- Outer side wall of a clear upright. It stiffens the front panel and carries no muscle itself.
- Measure from the panel's rear face (y = 0) and the top of the foot plate (z = 0).
- Panel: 358 mm tall, joined to this wall's front edge.
- Foot plate: 6 mm thick, ends at y = 94; slot 30.5 × 6.5 mm centred at y = 44.
- Two bars end 7 mm short of this wall's inner face. Each end carries a spring clip 15 mm tall, centred at y = 21.4, z = 335 and y = 49.4, z = 339.
- The clips' levers reach 13 mm past the bar ends and spread 7 mm to either side in y. Fingers must get at them.
- Worst load: 20 N fore or aft at the top.
- Indoors, inside a guard. Ten needed yearly.

The levers decide the shape. They reach 13 mm out and the wall begins at 7 mm, so a full wall would foul them. I cut away the upper front corner, 74 mm back from the panel and 38 mm down. The floor of the opening lies at z = 320, 7.5 mm below the lower clip, and the opening runs about 18 mm past the rear levers, which gives fingers room. Its inner corner has a 6 mm radius to avoid a crack starter.

A column 20 mm wide still runs to the top at the rear. If the whole 20 N push landed on its tip, its root would see 20 × 38 / (6 × 20² / 6) = 1.9 MPa, which is low. Below the opening the wall is 94 mm deep.

The material is 6 mm cast acrylic, laser-cut and annealed before cementing. Cast sheet strays by up to 1 mm and the foot's slot is 6.5 mm wide, so gauge each sheet and take only 5.7 to 6.3 mm. A 30 mm tenon, 5 mm long, locates it in the foot.

CAD program (CadQuery, mm):

```python
"""Outer web, drawn lying flat. x runs to the rear, with the panel's rear face at x = -46; y runs up from the top of the foot plate; the thickness is centred on z = 0."""

import cadquery as cq

STAND_T = 6
CORNER_R = 1
UPRIGHT_D = 100
UPRIGHT_H = 358
UPRIGHT_FRONT = -52  # leaves a finger's room before the front binder clips
UPRIGHT_Y = UPRIGHT_FRONT + UPRIGHT_D / 2
WEB_TENON = (30, 5)  # width, and length, which stops 1 mm short of the foot plate's underside
FINGER_NOTCH = (74, 38)  # in the outer web, for the binder clips

web = (
    cq.Workplane("XY")
    .moveTo(UPRIGHT_FRONT + STAND_T, 0)
    .rect(UPRIGHT_D - STAND_T, UPRIGHT_H, centered=False)
    .extrude(STAND_T / 2, both=True)
    .edges("|Z and >X and >Y")
    .fillet(STAND_T / 2)
)

tenon = (
    cq.Workplane("XY", origin=(UPRIGHT_Y, 0, 0))
    .box(WEB_TENON[0], 2 * WEB_TENON[1], STAND_T)
    .edges("|Z")
    .fillet(CORNER_R)
)

notch = (
    cq.Workplane("XY", origin=(UPRIGHT_FRONT + STAND_T, UPRIGHT_H, 0))
    .box(2 * FINGER_NOTCH[0], 2 * FINGER_NOTCH[1], 2 * STAND_T)
    .edges("|Z")
    .fillet(STAND_T)
)

result = web.union(tenon).cut(notch)
```
